In a wheel drive, a planet carrier is pulled into a fixed spindle by its threaded stub. That pull also clamps two taper bearings, so the nut must never work loose.

Lengths run inboard from the spindle's face that the nut bears on:
- The stub has an M42 × 1.5 thread and ends at 9 mm.
- The nut lies in a recess of 68 mm diameter. At 10 mm a brake plate closes the recess off.
- The bearing face is cut away inside 51 mm diameter by spline grooves.
- It is tightened from inboard, through a 74 mm bore, before the brake goes in.
- Side load from the wheel: up to 6.3 kN.
- It runs in oil. 600 are needed a year.

There is no room for a hexagon or for a spanner from the side, so this is a flat round nut turned by a pin spanner. The nut must clamp harder than the 6.3 kN side load, or the joint would open: 10 kN takes about 65 N m at a friction of 0.12. C45 bar is enough: 10 kN on the ring between 51 and 65 mm diameter is only about 8 MPa.

It is 66 mm across, 1 mm clear of the recess all round. At 8 mm thick it has just over five turns of thread and stays 2 mm short of the brake plate.

Four 5 mm holes stand on a 28 mm radius. Two take the spanner's pins. The other two take M5 set screws, which press on the spindle's face and jam the thread. They lie flush, so nothing sticks out towards the brake. One circle for both jobs means one drilling set-up after the nut is turned, threaded and parted off.

The part in CadQuery (millimetres):

```python
"""Bearing nut. Z points outboard: the face that bears on the spindle lies at z = 8, the brake's side at z = 0."""

import cadquery as cq

LEAD = 0.5  # chamfer round the bearing face
NUT_D = 66
NUT_T = 8
NUT_THREAD = 42
NUT_HOLE_D, NUT_HOLE_R, NUT_HOLES = 5, 28, 4  # two for a pin spanner, two for the M5 screws that lock it

result = (
    cq.Workplane("XY")
    .circle(NUT_D / 2)
    .circle(NUT_THREAD / 2)
    .extrude(NUT_T)
    .faces(">Z")
    .edges(cq.selectors.RadiusNthSelector(-1))
    .chamfer(LEAD)
    .cut(
        cq.Workplane("XY")
        .polarArray(NUT_HOLE_R, 0, 360, NUT_HOLES)
        .circle(NUT_HOLE_D / 2)
        .extrude(NUT_T)
    )
)
```
